A 250 g battery lies strapped on the flat top plate of a small aircraft, and it must not creep when the pilot accelerates. Design the layer between battery and plate.

With y aft and x from the centre line, the plate's half width is 20.5 mm from y −60 to −52, 16.8 mm from −43 to −6, 21 mm from 5 to 16, and 15 mm from 32 to 52. Straps 20 mm wide wrap round the plate at y −17 and 40. In the middle the plate is cut away: a notch 20.4 mm wide reaches from the nose to y −61.8, and a window up to 22.6 mm wide runs from y −2 to 24.5.

Four countersunk M3 screws, with 6.7 mm heads flush in the plate, sit at (±13.5, −54.5) and (±13.5, 12). They must come out with the layer in place. Keep between y −68 and 50.

At full throttle the battery presses down with 20 N. Expect dust, grass and daylight. 1,500 a year.

Grip and a little give are all that is asked, so this is a sheet of EPDM rubber, 1.5 mm thick, which stands daylight well. It is self-adhesive, and one stroke of a steel-rule die cuts the outline and all openings.

The outline stays inside the plate's edge, by 1 mm under the front strap and 1.3 mm under the rear one, so the straps bear on the plate and don't peel the rubber. If it ran straight from y 15 to the tail, only 0.2 mm would be left under the rear strap, at y 31. That is less than a pad laid by hand strays, so the rubber could stand out there and be peeled. The outline therefore has one more corner on each side, at (±14, 31). It runs from y −61 to 44, under both straps, where the battery is pressed down hardest.

Four holes let the screws out, so that the plate can be taken off without lifting the pad. At 6.9 mm they would leave only 0.1 mm round the 6.7 mm heads, less than a die-cut sheet laid by hand strays, so the rubber could lap a head and be lifted with it. They are 8 mm, which leaves 0.6 mm round the heads and 2.5 mm of rubber outside the holes.

A long window down the middle, a small slot and a notch at each end save weight. The rubber that remains lies towards the sides, where it steadies the battery against rocking. Across the plate's window the adhesive lies bare underneath and would gather dust and grass, so once the pad is laid it is dusted with talc there from below, which kills its tack.

CAD program (build123d, mm):

```python
"""Battery pad."""

from build123d import *

def paired(*places):
    """Each place and its mirror image across the centre plane."""
    return [(side * x, y) for x, y in places for side in (1, -1)]


FRONT_POST, MID_POST = (13.5, -54.5), (13.5, 12)
BATTERY_PAD_T = 1.5
BATTERY_PAD_EDGE = [(4, -52.5, 3), (8, -61, 3), (20, -61, 5), (20, -51, 6), (15.8, -43, 8), (15.8, -5, 8), (20, 6, 8), (20, 15, 8), (14, 31, 8), (11.2, 44, 2.5), (6.2, 44, 2.5), (5, 26, 4)]
BATTERY_PAD_WINDOW = [(6.8, -48.5, 4), (6.8, -9, 4), (3, -4, 2)]
BATTERY_PAD_SLOT_Y, BATTERY_PAD_SLOT = 9, (11, 4.5)
FLUSH_SCREWS = paired(FRONT_POST, MID_POST)
BATTERY_PAD_HOLE = 8  # the countersunk screws come out through the pad, even if it is laid a little askew


def rounded(corners, plane=Plane.XY, grow=0):
    """A closed outline through (x, y, corner radius)."""
    with BuildSketch() as sketch:
        Polygon(*[c[:2] for c in corners], align=None)
        for x, y, radius in corners:
            if radius:
                fillet(sketch.vertices().sort_by_distance((x, y, 0))[0], radius)
        if grow:
            offset(amount=grow)
    face = sketch.face()
    return plane * (face if face.normal_at().Z > 0 else -face)


def both_sides(half):
    """The corners of an outline that is symmetric about the y axis."""
    return [*half, *[(-x, y, r) for x, y, r in reversed(half)]]


with BuildPart() as pad:
    with BuildSketch():
        add(rounded(both_sides(BATTERY_PAD_EDGE)))
        add(rounded(both_sides(BATTERY_PAD_WINDOW)), mode=Mode.SUBTRACT)
        with Locations((0, BATTERY_PAD_SLOT_Y)):
            RectangleRounded(*BATTERY_PAD_SLOT, 2, mode=Mode.SUBTRACT)
        with Locations(*FLUSH_SCREWS):
            Circle(BATTERY_PAD_HOLE / 2, mode=Mode.SUBTRACT)
    extrude(amount=BATTERY_PAD_T)

result = pad.part
```
